The last but one gear of a robot servo pairs this wheel with a pinion hanging below it. Heights count from the wheel's underside, radii from its axis.
- Driving pinion, 7.5 mm away: module 0.3, 11 teeth, 20 degrees, shifted outward by 0.45 module, heights −0.3 to 2.0.
- Own pinion: its seat, 3.72 mm h5 and 2.0 long, enters from below. The joint must carry 0.21 N m with no slip.
- Output shaft: comes within radius 6.2. Above height 1.4 a bearing housing comes within 3.5.
- Other wheels pass below at −0.3; a shim lies above at 2.08.
- Some 300 rpm, reversing, greased.
- Make 20,000 a year.

With 36 N at the teeth (0.21 / 0.00585) on a face of 1.1 mm, the root stress is near 330 MPa and reverses. That calls for alloy steel, hardened after hobbing.

The wheel has 39 teeth, shifted inward by 0.45 module to suit the pinion. Its outside is 12.03 mm, so it passes the output shaft by 0.18 mm. The toothed disc is only 1.1 mm thick, which keeps it 0.3 mm under the bearing housing.

A disc that thin would grip the pinion along little more than half its seat. A hub 6.0 mm across carries the bore up to the full 2.0 mm. At radius 3.0 it clears the housing by 0.5 mm, and its wall of 1.15 mm holds the press.

Hardening moves the bore, so it is ground afterwards to 3.7 H6, which gives up to 0.02 mm of interference. A 0.1 mm chamfer on the underside starts the pinion.

CAD program (build123d, mm):

```python
"""Third wheel."""

import math
from build123d import *

BREAK = 0.1
STAGES = {1: (0.3, 9, 41), 2: (0.3, 11, 39), 3: (0.3, 11, 39), 4: (0.4, 11, 36)}
PRESSURE_ANGLE = 20
SHIFT = 0.45  # pinions out, wheels in
WHEEL_BACKLASH = {1: 0.035, 2: 0.03, 3: 0.03, 4: 0.035}
DECK_TOP = 12.0
GAP = 0.2  # between faces that pass each other
WHEEL_GAP = 0.3  # between wheels; end play and rocking on the pins leave 0.12 of it
FIRST_Z, FIRST_FACE = DECK_TOP + GAP, 0.8
SECOND_Z, SECOND_FACE = FIRST_Z + FIRST_FACE + WHEEL_GAP, 1.0
OUTPUT_Z, OUTPUT_FACE = SECOND_Z + SECOND_FACE + WHEEL_GAP, 2.4
THIRD_Z, THIRD_FACE = OUTPUT_Z + OUTPUT_FACE + WHEEL_GAP, 1.1
GEARS_TOP = 19.3
THIRD_HUB_D = 6.0
LARGE_SEAT_D = 3.7
UP = (Align.CENTER, Align.CENTER, Align.MIN)


def level(z):
    return Plane.XY.offset(z)


def rim(builder, d, z):
    """The circular edges of diameter d at height z."""
    circles = builder.edges().filter_by(GeomType.CIRCLE)
    return [e for e in circles if abs(2 * e.radius - d) < 0.01 and abs(e.arc_center.Z - z) < 0.01]


def tip_d(module, teeth, shift):
    return module * (teeth + 2 + 2 * shift)


def polar(r, degrees):
    return r * math.cos(math.radians(degrees)), r * math.sin(math.radians(degrees))


def toothed(z, module, teeth, shift, backlash):
    """Involute outline at height z with a tooth on +x."""
    angle = math.radians(PRESSURE_ANGLE)
    pitch_r = module * teeth / 2
    base_r, root_r = pitch_r * math.cos(angle), pitch_r + module * (shift - 1.25)
    tip_r = tip_d(module, teeth, shift) / 2
    thickness = module * (math.pi / 2 + 2 * shift * math.tan(angle)) - backlash

    def half_tooth(r):
        roll = math.acos(min(base_r / r, 1))
        return math.degrees(thickness / (2 * pitch_r) + math.tan(angle) - angle - math.tan(roll) + roll)

    foot_r = root_r + 0.25 * module  # below it the gap is rounded
    flank = [(r, half_tooth(r)) for r in (foot_r + (tip_r - foot_r) * k / 5 for k in range(6))]
    with BuildSketch(level(z)) as plan:
        with BuildLine():
            for tooth in range(teeth):
                turn, step = tooth * 360 / teeth, 360 / teeth
                rising = [polar(r, turn - half) for r, half in flank]
                falling = [polar(r, turn + half) for r, half in reversed(flank)]
                Spline(rising)
                ThreePointArc(rising[-1], polar(tip_r, turn), falling[0])
                Spline(falling)
                ThreePointArc(falling[-1], polar(root_r, turn + step / 2), polar(foot_r, turn + step - flank[0][1]))
        make_face()
    return plan.sketch


def wheel_teeth(stage, z=0):
    module, _, teeth = STAGES[stage]
    return toothed(z, module, teeth, -SHIFT, WHEEL_BACKLASH[stage])


with BuildPart() as wheel:
    extrude(wheel_teeth(3), THIRD_FACE)
    Cylinder(THIRD_HUB_D / 2, GEARS_TOP - THIRD_Z, align=UP)
    Hole(LARGE_SEAT_D / 2)
    chamfer(rim(wheel, LARGE_SEAT_D, 0), BREAK)

result = wheel.part
```
